A technician who exchanges a chiller's control module has to see which plug goes where, and three of the plugs are alike. Please design the label that shows this, to go on the module's flat metal front.

Take the lower edge of the far connector opening as datum. That opening is 65 mm wide, and the drawing should line up with the connectors in it. Below the edge the front is free for 86.4 mm, where another label begins. To the left, a second opening starts 3.3 mm outside the line of the first one's side; to the right there is 19 mm of flat surface.

The label is wiped with alcohol and sees dry air of 0 to 50 °C. It must stay readable and must not lift at its edges. We fit 1,000 a year by hand.

Polyester film (PET) withstands alcohol and 50 °C, where paper would soak and tear. Alcohol can still wipe ordinary ink off the film, so the print needs an ink that its maker rates for wiping with alcohol. A thickness of 0.1 mm lies flat and gives a cloth little edge to catch.

The label is 65 mm wide, the same as the opening above it, so the printed connectors can stand directly below the real ones. It is 86 mm long, to give the pin lists as much height as the front allows. That leaves only 0.4 mm in the 86.4 mm space, so whoever applies it needs a simple placing jig.

The corners have a 2 mm radius, because a sharp corner is where a label starts to peel. A steel-rule die cuts the outline from printed adhesive film; it is cheap enough for 1,000 labels a year and bends easily to that radius.

CAD program (build123d, mm):

```python
"""Map label. The origin is the centre of the glued face; the far opening's lower edge is at Y = 43.3."""

from build123d import *

FILM, LABEL_R = 0.1, 2
MAP_LABEL = (65, 86)


def make_label(width, length):
    with BuildPart() as part:
        with BuildSketch():
            RectangleRounded(width, length, LABEL_R)
        extrude(amount=FILM)
    return part.part


result = make_label(*MAP_LABEL)
```
